The slow planets of a robot's elbow drive hang on three 6 mm pins, pressed into an aluminium carrier on a 33 mm circle, and their hardened bosses, 13 mm across, would wear into that carrier. A running face is needed between them that also stops the end of the sun gear in the middle, while planets and sun turn against it at up to 170 rpm with only a few newtons of end load. It has a recess 61 mm across to lie in, and 120 are needed a year.

The load is small but the faces slide whenever the joint moves, so hardness matters and thickness does not. A disc of 0.5 mm spring steel, cut by laser from hardened and polished strip, gives a finished running face on both sides.

Its diameter follows from the bosses: 33 + 13 = 46 mm covers them to their outer edge and stays well inside the recess.

Three holes of 6.2 mm slip over the pins with 0.1 mm of play all round. The pins keep the disc from turning on the soft carrier, so all sliding happens on the steel. It needs no fastening, because planets and carrier shut it in.

The middle stays solid, as that is where the sun gear comes to rest.

The model, in CadQuery:

```python
"""Elbow carrier washer."""

import math
import cadquery as cq

THRUST_T = 0.5


def boss_d(bearing):
    """The raised hub round a planet's bearing, on which the planet takes its end thrust."""
    return bearing[1] + 3


module = 0.5
sun_teeth = 24
planet_teeth = 42
needle = (6, 10, 9)

orbit = module * (sun_teeth + planet_teeth) / 2
thrust_d = math.ceil(2 * orbit + boss_d(needle))

result = (
    cq.Workplane("XY")
    .circle(thrust_d / 2)
    .extrude(THRUST_T)
    .faces(">Z")
    .workplane(origin=(0, 0, THRUST_T))
    .polarArray(orbit, 0, 360, 3)
    .hole(needle[0] + 0.2)
)
```
